- Picks single lollipops out of a heap and carries them up to an outlet. It turns at 13.3 rpm in a bowl that slopes at 50°.
- Datum: the bowl's floor on the axis.
- Lollipops: 45 mm heads, 3.5 mm sticks, 87 mm long; up to 2 kg lie on the disc.
- Bowl: radius 164.5 mm at the floor, widening upward by 3°. No stick may slip down beside the disc.
- Outlet in the floor: 62 x 72 mm, centred 142 mm from the axis. A light barrier beyond it must see prizes one at a time.
- A brush over the outlet begins 48 mm above the floor.
- Hub: a 64 mm flange from 6 to 14 mm above the floor, with four M5 threads on a 50 mm circle.
- A printed face sheet is screwed on near the rim.
- Torque up to 3 N m; 5 to 35 °C; 400 a year.

Wrapped sweets slide on polyethylene, and a flat disc needs no mould, so this is routed from 20 mm food-grade HDPE sheet.

It runs 2 mm above the floor. Its top is then at 22 mm, level with the middle of a 45 mm head: the notch carries the head, and whatever lies above can roll off.

Eight notches, 49 mm wide, give a head 2 mm a side. They are 107 mm apart and pass every 0.56 s, which keeps the counts separate. The top edges are chamfered by 2 mm.

The rim's radius is 163 mm. The gap to the bowl is 1.6 mm at the bottom and 2.5 mm at the chamfer's foot, too narrow for a 3.5 mm stick. Over 15 K the disc grows 163 x 0.00015 x 15 = 0.4 mm and stays free.

A pocket 12 mm deep takes the hub and leaves 8 mm under the screws. Four pilot holes between the notches hold the printed face.

The part in build123d (millimetres):

```python
"""Disc. Each notch takes one lollipop up to the outlet.

z = 0 is the disc's top, 22 mm above the bowl's floor. DISC_TOP and DECK_TOP count from a level 55 mm above that floor.
"""

from build123d import *

DISC_R, DISC_TOP, NOTCHES, NOTCH_R, NOTCH_W, NOTCH_CHAMFER = 163, -33, 8, 140, 49, 2
HUB_SCREW_R, HUB_SCREW_TURN, RIM_SCREW_R = 25, 67, 142
DISC_T = 20
DECK_TOP = -58
PILOT = 2.3
HUB_D = 64
HUB_T = 8
HUB_BOSS = 8


def around(r, count, first=0):
    return [Rot(0, 0, first + k * 360 / count) * Pos(r, 0) for k in range(count)]


def up(z):
    return Pos(0, 0, z)


def spot(place, x=0, y=0, z=0):
    return (place * Pos(x, y, z)).position


def normal(place):
    return spot(place, z=1) - place.position


HIGH = (Align.CENTER, Align.CENTER, Align.MAX)
RIM_HOLES = around(RIM_SCREW_R, 4, HUB_SCREW_TURN)
HUB_FOOT = DECK_TOP + 1
HUB_TOP = HUB_FOOT + HUB_BOSS + HUB_T
HUB_HOLES = around(HUB_SCREW_R, 4, HUB_SCREW_TURN)


def slab(place, face, low, high):
    """The face, laid on the place and extruded from low to high along its z."""
    return Solid.extrude(place * up(low) * face, normal(place) * (high - low))


def pierce(windows=(), holes=()):
    """Routs windows (name, place, outline, from, to) and drills holes (places, diameter, depth, countersink) in the piece that is being built."""
    for _, place, outline, low, high in windows:
        add(slab(place, outline, low, high), mode=Mode.SUBTRACT)
    for places, d, depth, *sink in holes:
        with Locations(*(p * up(0.8) for p in places)):
            Cylinder(d / 2, depth + 0.8, align=HIGH, mode=Mode.SUBTRACT)
            if sink:
                Cone(d / 2, sink[0] / 2 + 0.8, (sink[0] - d) / 2 + 0.8, align=HIGH, mode=Mode.SUBTRACT)


def disc_outline():
    with BuildSketch() as outline:
        Circle(DISC_R)
        with PolarLocations(NOTCH_R + NOTCH_W / 2, NOTCHES):
            SlotCenterToCenter(NOTCH_W, NOTCH_W, mode=Mode.SUBTRACT)
        fillet([v for v in outline.vertices() if abs(Vector(v).length - DISC_R) < 0.1], 2 * NOTCH_CHAMFER)
    return outline.face()


RIM_PILOTS = (RIM_HOLES, PILOT, 13, 6.2)  # their screws hold the printed face

with BuildPart() as disc:
    extrude(disc_outline(), DISC_T, dir=(0, 0, -1))
    chamfer(disc.faces().sort_by(Axis.Z)[-1].edges(), NOTCH_CHAMFER)
    with Locations(up(HUB_TOP - DISC_TOP)):
        Cylinder(HUB_D / 2 + 0.1, DISC_T, align=HIGH, mode=Mode.SUBTRACT)
    with Locations(*HUB_HOLES):
        Hole(5.5 / 2)
    pierce(holes=[RIM_PILOTS])

result = disc.part
```
